Please design the cap that closes a pump barrel and guides its plunger. Datum: the barrel's rim; up is positive.

- Barrel: mouth 13.8 mm at the rim, narrowing to 13.5 at -13.4. Outside it is 16 mm, with a bead of 16.8 mm from -1.5 to -2.0, sloping back at 45 degrees below. An air hole, 1.2 mm, is centred at -12.7.
- A loose collar with a 17 mm hole has its top at -3.6 and must stay captive.
- Plunger: 11.6 mm shaft, tapering upward by 0.6 degrees a side. A 45 degree cone, 12.4 mm across at -12.4 at rest, must stop there and shut off the air. Pressed, air must pass.
- The head's rim, 15 mm inside and 18.4 outside, must stop at +4.6.

The spring lifts with 9 N; hands press with 50 N. Contact with alcohol. 50,000 a year.

One PP moulding guides, seals and stops the plunger.

A plug enters the barrel's mouth, 0.2 mm tight over its top 2.5 mm, and seals there. Below, the sleeve has 0.2 mm of play and reaches to -12.4, where a 0.3 mm chamfer is the seat for the plunger's cone. The guide is 11.8 mm at its lower end and tapers with the shaft. Its 0.2 mm of play is also the air's way in, and its 18 mm length keeps the shaft upright.

Outside, a skirt 20 mm across and 5 mm high covers the collar's hole, so the collar can't come off. Its barb catches the bead by 0.35 mm a side. It is ramped both ways, so it snaps on and also strips off the mould's core.

A step 16.5 mm across at +4.6 stops the head's rim. Above it a 14.4 mm nose fits inside that rim.

The model, in FreeCAD:

```python
"""Retainer: origin in the middle of its skirt's lower edge, 3.4 mm below the barrel's rim; up is positive.

The housing is the barrel. HOUSING_TOP, BORE_TOP and BEAD_Z are heights on it, counted so that its rim is at 8.2.
"""

from math import radians, tan
import FreeCAD as App
import Part
from FreeCAD import Vector

CORE_ANGLE = 0.6
CORE_DRAFT = tan(radians(CORE_ANGLE))
GRIP, LAND = 0.2, 2.5  # the plug's press fit: its interference, and its length, which tapers with the mouth
PLAY = 0.2  # running fits
HOUSING_D = 16
HOUSING_TOP = 8.2
MOUTH_D = 13.5
BORE_TOP = -6
BEAD_Z, BEAD_H = 6.2, 0.4  # the snap bead, whose underside slopes at 45 degrees
RING_D, RING_H, STEP_D, STEP_TOP, NOSE_D, NOSE_TOP = 20, 5, 16.5, 8, 14.4, 9.5
SLEEVE_DROP, GROOVE_DEPTH, VENT_SEAT = 9, 3.4, 0.3
STEM_D = 11.6


def mouth_radius(depth):
    """Radius of the housing's mouth so far under its rim."""
    return MOUTH_D / 2 + (HOUSING_TOP - depth - BORE_TOP) * CORE_DRAFT


r, catch = HOUSING_D / 2 + 0.05, GROOVE_DEPTH - HOUSING_TOP + BEAD_Z + 0.05
guide_r = (STEM_D + PLAY) / 2
ring, step, nose = (RING_D / 2 - 0.1, RING_H), (STEP_D / 2 - 0.05, STEP_TOP), (NOSE_D / 2 - 0.4, NOSE_TOP)
section = [
    (RING_D / 2, 0), ring, (STEP_D / 2, RING_H), step, (NOSE_D / 2, STEP_TOP), nose,
    # the guide, which tapers as the stem does, and the seat for the stem's cone
    (guide_r - (NOSE_TOP + SLEEVE_DROP) * CORE_DRAFT, NOSE_TOP), (guide_r, VENT_SEAT - SLEEVE_DROP),
    (guide_r + VENT_SEAT, -SLEEVE_DROP),
    # sleeve, and the plug that seals in the housing's mouth
    (mouth_radius(GROOVE_DEPTH + SLEEVE_DROP) - PLAY / 2, -SLEEVE_DROP), (mouth_radius(GROOVE_DEPTH) - PLAY / 2, 0),
    (mouth_radius(LAND) + GRIP / 2, GROOVE_DEPTH - LAND), (mouth_radius(0) + GRIP / 2, GROOVE_DEPTH),
    # groove with the barb that snaps under the housing's bead, ramped both ways
    (r + BEAD_H, GROOVE_DEPTH), (r + BEAD_H, catch), (r, catch - BEAD_H), (r, 0.7), (r + BEAD_H, 0),
    (RING_D / 2, 0),
]
profile = Part.Face(Part.makePolygon([Vector(x, 0, z) for x, z in section]))
retainer = profile.revolve(Vector(0, 0, 0), Vector(0, 0, 1), 360)

corners = [Vector(x, 0, z) for x, z in (ring, step, nose)]
rims = [
    edge for edge in retainer.Edges
    if isinstance(edge.Curve, Part.Circle)
    and any(edge.Vertexes[0].Point.isEqual(corner, 1e-5) for corner in corners)
]
retainer = retainer.makeFillet(0.4, rims)

result = retainer
Part.show(result)
```
